Three followers in a small automaton must rise and fall by 18, 12 and 18 mm, each 80° of a turn after the one before. This part drives them, at 30 rpm.

Measure x along its axis from the middle follower. The followers sit at x = -15, 0 and +15; each is a split wooden bearing 10.5 mm wide with a 2.2 mm bore, and should need no collars. The shaft turns in two 2.1 mm bores, plain from x = -28 to -25.2 and from 25.7 to 28.5. A wall stands at x = -28. A pulley with a 2.03 mm bore slides on from the far end and sits from 28.6 to 35.1; a switch begins at 35.6. A loose washer on the last bend, from 24.5 to 24.8, meets the second bearing's flange at 24.9 and so keeps the pulley off the switch. Nothing may swing further than 11 mm from the axis.

The drive slips at 22 mN·m, and a blocked follower pushes back with up to 3.7 N. A belt pulls on the pulley with about 5 N at x = 33.6. No lubrication after assembly; 400 a year, with no dies.

I bend the whole crank from one length of 2 mm 304 wire. Discs and pins would need pressing and truing at every joint; one wire needs eight square bends on a jig.

The throws are 9, 6 and 9 mm, half the strokes. From one throw the wire goes straight to the next without returning to the axis, which leaves room for the wide followers. The bends have a centre-line radius of 2.5 mm, so each 15 mm pitch keeps 10 mm of straight pin. A 10.5 mm follower just reaches the bends, and they hold it sideways.

The outermost bends end at x = ±25, short of both plain bores. The ends lie at -27.4, clear of the wall, and at 35, inside the pulley. Both have a 0.3 mm chamfer to lead into the bearings.

With 3.7 N in the middle of a 53.5 mm span, bending is 63 MPa. The belt's pull can add 5 × 6.6 / 2 / 0.785 = 21 MPa there, and the torque bends a web with 22 / 0.785 = 28 MPa. Soft 304 bears that.

The model, in build123d:

```python
"""Crank, its axis along X. The middle follower lies at x = -8 here, so the brief's x is this x plus 8."""

from build123d import *

BRIDGE_X = -8
CRANK_D = 2
CRANK_BEND = 2.5
THROWS, THROW_PITCH, THROW_PHASE = (9, 6, 9), 15, 80  # the first leads, as the crank turns from +Z toward +Y
CRANK_ANGLE = 50  # the first throw, from +Z toward -Y
CRANK_FROM, CRANK_TO = -35.4, 27
THROW_X = [BRIDGE_X + k * THROW_PITCH for k in (-1, 0, 1)]
EDGE = 0.3  # lead-in chamfer on both ends


def spot(place, *point):
    """Where a point of a placed piece lies."""
    return (place * Pos(*point)).position


THROW_AT = [spot(Rot(X=CRANK_ANGLE + k * THROW_PHASE), THROW_X[k], 0, throw) for k, throw in enumerate(THROWS)]


def crank_corners():
    """The corners of the crank's centre line, in the order of rising x."""
    webs = [THROW_X[0] - THROW_PITCH / 2, *[x + THROW_PITCH / 2 for x in THROW_X]]
    stops, runs = [CRANK_FROM, *webs, CRANK_TO], [Vector(), *THROW_AT, Vector()]
    return [Vector(x, run.Y, run.Z) for k, run in enumerate(runs) for x in stops[k:k + 2]]


with BuildPart() as crank:
    with BuildLine() as path:
        corners = crank_corners()
        at = corners[0]
        for before, corner, after in zip(corners, corners[1:], corners[2:]):
            heading = (corner - before).normalized()
            Line(at, corner - heading * CRANK_BEND)
            at = corner + (after - corner).normalized() * CRANK_BEND
            TangentArc(corner - heading * CRANK_BEND, at, tangent=heading)
        Line(at, corners[-1])
    with BuildSketch(Plane.YZ.offset(CRANK_FROM)):
        Circle(CRANK_D / 2)
    sweep(path=path.wire())
    ends = crank.edges().filter_by(GeomType.CIRCLE).sort_by(Axis.X)
    chamfer([ends[0], ends[-1]], EDGE)

result = crank.part
```
